This frame pulls a square rail up against a flat earthing strip when a screw in it is tightened. Heights are from the rail's underside, depths from the strip's edge.

- Rail: 10 x 10 mm, running in the depth direction. The frame slides on from its end, stays captive, and bears under it on both sides of the screw.
- Strip: 3 to 5 mm thick, at least 30 mm wide, across the rail at height 10 mm. The frame stops against its edge.
- Screw: M8 x 1.25, 16 mm under the head including 1.25 mm run-out, chamfered 2.2 mm at the tip. Its axis is vertical, over the rail's centre, at depth 5.5 mm. It must reach 3 mm strip and open 9 mm above the rail with full thread.
- Room: 32 mm wide, 15 mm below the rail, 5 mm behind the strip's edge, 15 mm in front.
- Load: 2.5 kN along the screw, up to 3.4 kN at low friction; torque 3.5 N m.
- Dry indoor air; surfaces must conduct.
- 50,000 a year at low cost.

At 50,000 a year, one strip of 4 mm S355 from a progressive die is the cheap way round the rail. Three bends join its flange, back, floor and lip.

The rail passes a 10.8 x 16 mm window in the back and rests in a notch in the lip. The sill and notch floor are level, with the screw between them.

The posts beside the window are the weak section, 9.6 x 4 mm each. At 2.5 kN on a 7.5 mm lever they see 399 MPa, so their surface yields slightly. Their plastic moment of 27 N m still covers the 25.5 N m at 3.4 kN. Samples must show the lasting spread.

The flange's top is 27.25 mm above the rail's underside. The screw then closes to 2.3 mm and opens to 11.1 mm.

Inside bends are 3.2 mm, across the grain, and the openings stay one thickness clear of them. The hole enters the top bend, so it is drilled and tapped after bending. Zinc plating protects and conducts.

The model, in CadQuery:

```python
"""Body.

z = 0 is the underside of the floor, 11.25 mm below the rail's underside.
y = 0 is the outside of the back, 4 mm behind the strip's edge; depths run to -y.
"""

from math import acos, atan2, hypot, sin
import cadquery as cq

RAIL = 10
PLATE = 4
WIDTH = 30
DEPTH = 17
BEND_R = 0.8 * PLATE
HEIGHT = 38.5
WINDOW_H = 16
SEAT_R = 0.4  # corners of window and notch, clear of the rail's edges
SEAT_W = RAIL + 2 * SEAT_R  # window and notch slide on the contact rail (VDE 0618-1)
LIP_H = 15.5
LUG_OUTER_R = 4
LUG_INNER_R = 2
SHOULDER = 7.5  # from the back to where the flange begins to taper, just past the bend
NOSE_R = 7.5
SCREW_Y = NOSE_R - DEPTH  # the nose is round about the screw
EDGE_R = 0.3
MOUTH_D = 8.4  # countersink of the tapped hole
THREAD_D = 8


def flange_corners():
    """Shoulder, apex and shoulder of the flange in plan; the sides are tangent to the nose."""
    dx, dy = WIDTH / 2, -SHOULDER - SCREW_Y
    half_angle = acos(NOSE_R / hypot(dx, dy)) - atan2(dy, dx)
    return (-dx, -SHOULDER), (0, SCREW_Y - NOSE_R / sin(half_angle)), (dx, -SHOULDER)


# Bent section: shoulder, back, floor and lip
outer_r = BEND_R + PLATE
body = (
    cq.Workplane("YZ", origin=(-WIDTH / 2, 0, 0))
    .moveTo(-SHOULDER, HEIGHT)
    .lineTo(-outer_r, HEIGHT)
    .tangentArcPoint((outer_r, -outer_r))
    .lineTo(0, outer_r)
    .tangentArcPoint((-outer_r, -outer_r))
    .lineTo(outer_r - DEPTH, 0)
    .tangentArcPoint((-outer_r, outer_r))
    .lineTo(-DEPTH, LIP_H)
    .lineTo(PLATE - DEPTH, LIP_H)
    .lineTo(PLATE - DEPTH, outer_r)
    .tangentArcPoint((BEND_R, -BEND_R))
    .lineTo(-outer_r, PLATE)
    .tangentArcPoint((BEND_R, BEND_R))
    .lineTo(-PLATE, HEIGHT - outer_r)
    .tangentArcPoint((-BEND_R, BEND_R))
    .lineTo(-SHOULDER, HEIGHT - PLATE)
    .close()
    .extrude(WIDTH)
)

# Tapered flange with its round nose
corners = flange_corners()
flange = cq.Sketch().polygon([*corners, corners[0]]).vertices("<Y").fillet(NOSE_R)
body = body.union(
    cq.Workplane("XY", origin=(0, 0, HEIGHT)).placeSketch(flange).extrude(-PLATE)
)

# Rail seat: the window in the back and the notch in the lip, in line
seat = (
    cq.Workplane("XZ", origin=(0, 0, HEIGHT / 2))
    .rect(SEAT_W, WINDOW_H)
    .extrude(DEPTH)
    .edges("|Y")
    .fillet(SEAT_R)
)
body = body.cut(seat)

# Corners of the two lugs
body = (
    body.edges("|Y")
    .filter(lambda e: abs(e.Center().z - LIP_H) < 1 and abs(e.Center().x) > WIDTH / 4)
    .fillet(LUG_OUTER_R)
    .edges("|Y")
    .filter(lambda e: abs(e.Center().z - LIP_H) < 1 and abs(e.Center().x) < WIDTH / 4)
    .fillet(LUG_INNER_R)
)

# Tumbled rims of the plate; the edges across its thickness stay
body = body.edges().filter(lambda e: abs(e.Length() - PLATE) > 0.01).fillet(EDGE_R)

# Tapped hole
body = body.copyWorkplane(cq.Workplane("XY", origin=(0, SCREW_Y, HEIGHT))).cskHole(
    THREAD_D, MOUTH_D, 90, depth=PLATE + BEND_R
)

result = body
```
